People must see from the handwheel side whether a sprinkler valve is open, so a flag turns with its gear, in line with the disc, 90° anticlockwise to open. The datum is the top of the gear's hub, on its axis, with the valve shut. The hub ends in a 14 mm square, 2.5 mm high, with its right rear corner cut back 4 mm, and an M4 hole. Around it, a fixed rain lip 34 mm across ends level with the datum, 2 mm above the gearbox lid. The handwheel's rim reaches 27 mm up. A limit switch stands in front and to the right, from 0 to 27 mm across and from 9 mm forward; its plunger, 13.5 mm right and 20.5 mm up, must be held in by a face 5.5 mm behind the axis when shut. The switch's bracket leaves 26 mm radius, up to 6 mm high. It lives in sun and rain; 3,000 a year.

Yellow ASA keeps its colour in sunlight and needs no paint. It is injection moulded with about 1° of draft on the base and blade.

The base is a disc of 25 mm radius, 2.5 mm thick, that passes under the switch bracket. On it stands a blade 42 mm wide and 3.5 mm thick at its foot, which tops out 48 mm above the hub, so 21 mm show over the handwheel.

The blade sits 5.5 mm behind the axis. That puts its front face on the plunger when shut. When open it stands 5.5 mm to the left of the switch, and it swings there without touching it.

A socket with the same cut corner as the hub lets it go on one way only, held by one M4 screw. A skirt of 37 mm inside diameter hangs 1 mm below the top of the rain lip, so drips fall outside the bearing.

The part in OpenSCAD (millimetres):

```openscad
// Flag, with the valve shut. z = 0 is the underside of its base, which rests on the hub's square, 2.5 mm above the brief's datum.

$fn = 96;
eps = 0.01;

GEAR_SQUARE = 14;
LIP_R = 17;
FLAG_KEY = 4;
FLAG_R = 25;
FLAG_T = 2.5;
FLAG_SOCKET = 2;
BLADE_W = 42;
BLADE_H = 45.5;
BLADE_T = 3.5;
BLADE_Y = 5.5;
SKIRT_R = LIP_R + 1.5;
SKIRT_T = 1.5;
SKIRT_H = 3.5;
M4_CLEAR = 4.5;

DRAFT = 1;
BLADE_FILLET = 4;
FOOT_FILLET = 0.8;

function slope(height, angle) = height * tan(angle);

function arc(centre, r, from, to, steps = 24) =
    [for (i = [0 : steps])
        let (a = from + (to - from) * i / steps)
        centre + r * [cos(a), sin(a)]];

// distance from a drafted corner to the centre of its fillet, along the level face
function setback(r) = r * tan(45 - DRAFT / 2);

// foot of the blade, from inside the disc up to the drafted face
function foot(width) =
    let (x = width / 2 + setback(FOOT_FILLET))
    concat(
        [[x, FLAG_T - 1]],
        arc([x, FLAG_T + FOOT_FILLET], FOOT_FILLET, 270, 180 + DRAFT)
    );

function top_x(width) = width / 2 - slope(BLADE_H - FLAG_T, DRAFT);

module symmetric(half) {
    polygon(concat(
        half,
        [for (i = [len(half) - 1 : -1 : 0]) [-half[i][0], half[i][1]]]
    ));
}

module keyed_square(size) {
    a = size / 2;
    polygon([[-a, a], [a - FLAG_KEY, a], [a, a - FLAG_KEY], [a, -a], [-a, -a]]);
}

module disc() {
    cylinder(h = FLAG_T, r1 = FLAG_R, r2 = FLAG_R - slope(FLAG_T, DRAFT));
}

module blade() {
    translate([0, BLADE_Y + BLADE_T / 2, 0])
        intersection() {
            // front view, with the top corners rounded
            rotate([90, 0, 0])
                linear_extrude(height = 4 * BLADE_T, center = true)
                    symmetric(concat(
                        foot(BLADE_W),
                        arc([top_x(BLADE_W) - setback(BLADE_FILLET), BLADE_H - BLADE_FILLET],
                            BLADE_FILLET, DRAFT, 90)
                    ));
            // side view
            rotate([90, 0, 90])
                linear_extrude(height = 2 * FLAG_R, center = true)
                    symmetric(concat(foot(BLADE_T), [[top_x(BLADE_T), BLADE_H]]));
        }
}

// socket for the gear's square
module socket() {
    r = 2;
    c = (GEAR_SQUARE + 4.4) / 2 - r;
    hull()
        for (x = [-c, c], y = [-c, c])
            translate([x, y, -FLAG_SOCKET])
                cylinder(
                    h = FLAG_SOCKET + eps,
                    r1 = r - slope(FLAG_SOCKET, DRAFT),
                    r2 = r + slope(eps, DRAFT)
                );
}

// the pocket is widest at its mouth
module pocket() {
    hull() {
        translate([0, 0, -FLAG_SOCKET - eps])
            linear_extrude(height = eps)
                offset(delta = slope(FLAG_SOCKET, 0.6))
                    keyed_square(GEAR_SQUARE + 0.2);
        translate([0, 0, -eps])
            linear_extrude(height = eps)
                keyed_square(GEAR_SQUARE + 0.2);
    }
}

module skirt() {
    rotate_extrude()
        polygon([
            [SKIRT_R - 0.1, eps],
            [SKIRT_R - 0.1, 0],
            [SKIRT_R, -SKIRT_H],
            [SKIRT_R + SKIRT_T, -SKIRT_H],
            [SKIRT_R + SKIRT_T + 0.1, 0],
            [SKIRT_R + SKIRT_T + 0.1, eps]
        ]);
}

module screw_hole() {
    cylinder(h = 2 * BLADE_H, d = M4_CLEAR, center = true);
}

difference() {
    union() {
        disc();
        blade();
        socket();
        skirt();
    }
    pocket();
    screw_hole();
}
```
